Our robot's equipment frame is built from 40 mm slotted aluminium profile, and we want a single right-angle connector for it. It ties the frame to the deck, joins a post to its foot rail, and hangs a box on a post: eight pieces in each robot, 400 a year.

In every position two flat faces meet at 90 degrees. Each has an M6 thread 20 mm from the corner where they meet, both in the same plane across that corner. The profile's faces are 40 mm wide, and the connector shouldn't overhang them. Screws are button heads, 10.5 mm across, and need a straight driver. The worst case is someone leaning on the frame's top until the robot is about to tip. That lifts one face off the other with 75 N per connector. Indoor use.

With 400 a year of a plain L, the quickest start is stock angle: 30 x 30 x 4 mm in 6063-T6, sawn to length and drilled in a jig. The part is the same either way round, so it can't be fitted wrongly.

The length is 28 mm, which stays 6 mm inside the profile's edges on each side. Each leg has one 6.6 mm hole, 20 mm from the outer corner. The screw head then ends almost 11 mm from the other leg, so a driver goes in straight, and 10 mm of leg remains beyond the hole's centre.

The lift of 75 N acts 20 mm from the screw, which gives at most 1,500 N mm. At the hole 21.4 mm of width remains, or 21.4 x 4²/6 = 57 mm³, so the stress is 26 MPa, about an eighth of the alloy's yield. Tumbling takes off the saw's burrs before anodising.

The model, in build123d:

```python
"""Angle bracket."""

import math
from build123d import *

BRACKET_LEG = 30
BRACKET_T = 4
BRACKET_W = 28
BRACKET_HOLE = 20
CLEAR = {3: 3.4, 4: 4.5, 5: 5.5, 6: 6.6, 8: 9}
X, Y, Z = Vector(1, 0, 0), Vector(0, 1, 0), Vector(0, 0, 1)
CUT = Mode.SUBTRACT


def frame(at, z=Z, x=None):
    return Plane(origin=at, x_dir=x, z_dir=z).location


def boss(points, way, d, length, mode=Mode.ADD):
    with Locations(*[frame(p, way) for p in points]):
        Cylinder(d / 2, length, align=(Align.CENTER, Align.CENTER, Align.MIN), mode=mode)


def drill(points, way, d, depth):
    boss(points, way, d, depth, CUT)


def outline(points):
    """A face within the corners (u, v); a third number rounds that corner."""
    path = []
    for before, corner, after in zip(points[-1:] + points[:-1], points, points[1:] + points[:1]):
        p = Vector(*corner[:2])
        a, b = (Vector(*before[:2]) - p).normalized(), (Vector(*after[:2]) - p).normalized()
        half, r = math.radians(a.get_angle(b)) / 2, corner[2] if len(corner) > 2 else 0
        path.append([p + a * (r / math.tan(half)), p + (a + b).normalized() * (r / math.sin(half) - r), p + b * (r / math.tan(half))] if r else [p])
    edges = []
    for here, onward in zip(path, path[1:] + path[:1]):
        edges += [Edge.make_three_point_arc(*here)] if len(here) > 1 else []
        edges += [Edge.make_line(here[-1], onward[0])] if (here[-1] - onward[0]).length > 1e-6 else []
    return Face(Wire(edges))


def prism(points, plane, start, end, mode=Mode.ADD):
    extrude(plane.offset(start) * outline(points), end - start, dir=plane.z_dir, mode=mode)


leg, t = BRACKET_LEG, BRACKET_T
with BuildPart() as bracket:
    prism([(0, 0), (leg, 0), (leg, t), (t, t), (t, leg), (0, leg)], Plane.XY, -BRACKET_W / 2, BRACKET_W / 2)
    drill([(BRACKET_HOLE, 0)], Y, CLEAR[6], t)
    drill([(0, BRACKET_HOLE)], X, CLEAR[6], t)

result = bracket.part
```
